- Braces the field coils of a four-pole alternator rotor, which would otherwise bulge into the gaps between the poles. Each of the four gaps takes two, slid in from the ends.
- Datum: the shaft's axis, with one pole upward and the next one sideways.
- The upper coil's flank lies 119 mm to the side and reaches from 124 to 170 mm up. The other coil mirrors this about the 45° line.
- Each pole shoe's underside lies 170 mm out, and its tip reaches 130 mm from the pole's middle.
- The stator's bore is 450 mm.
- At the 2150 rpm trip speed one coil side, 6.7 kg, pushes sideways with 6.7 × 225² × 0.097 = 33 kN, so 16.5 kN on each wedge.
- Neighbouring poles are of opposite polarity. The coils' insulation must not be cut.
- 3200 a year.

Both coils press the wedge outward, so it needs something to hook under. Its section fills the square corner between the coils and has a 14 mm ledge at each side. Each ledge lies 10 mm under a pole tip. Over 60 mm of length that is 16,500 / (10 × 60) = 27.5 MPa, little for 6063-T6. On the coil the same force spreads over 42 × 60 mm, or 6.5 MPa.

The wedge needs room to slide in. The space between one coil's flank and the next pole's shoe is 51 mm wide, and an extrusion of this size can come out half a millimetre over, so a 51 mm wedge would jam or scrape the insulation. Both faces toward the coils therefore stand 1 mm back from them, at 120 mm, which makes the wedge 50 mm wide. Resin-soaked felt fills the gap.

A full square would reach 240 mm from the axis and hit the stator at 225. Its outer corner is therefore cut off at 45°, and the wedge ends at 216.5 mm.

Steel would lead flux straight from one pole to the next. Aluminium does not, and its low weight adds little pull of its own.

The section is the same from end to end, and the yearly number needs about 200 m of it. So it is extruded and sawn. Tumbling takes off the burrs that could cut the insulation.

The part in CadQuery (millimetres):

```python
"""Coil wedge."""

import cadquery as cq

POLE_W = 150
SHOE_R = 170
COIL_W = 44
WEDGE_L = 60
COIL_SIDE = POLE_W / 2 + COIL_W
FELT_T = 1  # room to slide in, then filled with resin-soaked felt
WEDGE_SIDE = COIL_SIDE + FELT_T
WEDGE_SECTION = [(WEDGE_SIDE, 128), (WEDGE_SIDE, SHOE_R), (134, SHOE_R), (SHOE_R, 134), (SHOE_R, WEDGE_SIDE), (128, WEDGE_SIDE)]

wedge = (
    cq.Workplane("YZ")
    .workplane(offset=-WEDGE_L / 2)
    .polyline(WEDGE_SECTION)
    .close()
    .extrude(WEDGE_L)
)

result = wedge
```
